A liquid-cooled plate has its coolant channel milled open on one face. The piece asked for here closes that channel for good.

- The plate is copper, 80 x 62 mm. Its channel is 6 mm wide, in four passes with 4 mm ribs between them, and stays at least 11 mm inside the edges.
- Coolant: water or glycol at 2 bar, from -10 to 60 °C. No leak is allowed over the product's life, neither outward nor from pass to pass.
- Four insulating sleeves, 5.8 mm across, pass through on 64 x 50 mm. The plate's own holes for them are 6.1 mm.
- Each sleeve has a 9 mm flange that presses on this piece with 420 N.
- Needed: 1600 a year.

The joint must seal along every rib as well as round the rim, and a gasket can't do that on 4 mm ribs. So the lid is brazed on, and it is copper like the plate, so both grow alike in the furnace and in use.

It is a flat 80 x 62 mm piece, laser-cut from 2 mm sheet. Over a 6 mm channel, 2 bar gives 0.2 x 6² / (2 x 2²) = 0.9 MPa, so pressure doesn't set the thickness. The sleeves press harder: 420 N on the 32 mm² ring under each flange is 13 MPa, which soft, furnace-annealed copper still bears.

The four holes are 6.3 mm, 0.2 mm larger than the plate's. If the lid shifts by 0.1 mm during brazing, it doesn't narrow the way for the sleeves. The corners are rounded by 1 mm.

The part in CadQuery (millimetres):

```python
"""Cold plate lid."""

import cadquery as cq

BLOCK_D = 80
PLATE_H = 62
LID_T = 2
PLATE_SCREWS = (64, 50)
PLATE_HOLE = 6.1

result = (
    cq.Workplane("XY")
    .rect(BLOCK_D, PLATE_H)
    .extrude(LID_T)
    .edges("|Z")
    .fillet(1)
    .faces(">Z")
    .workplane(origin=(0, 0, LID_T))
    .rarray(*PLATE_SCREWS, 2, 2)
    .hole(PLATE_HOLE + 0.2)
)
```
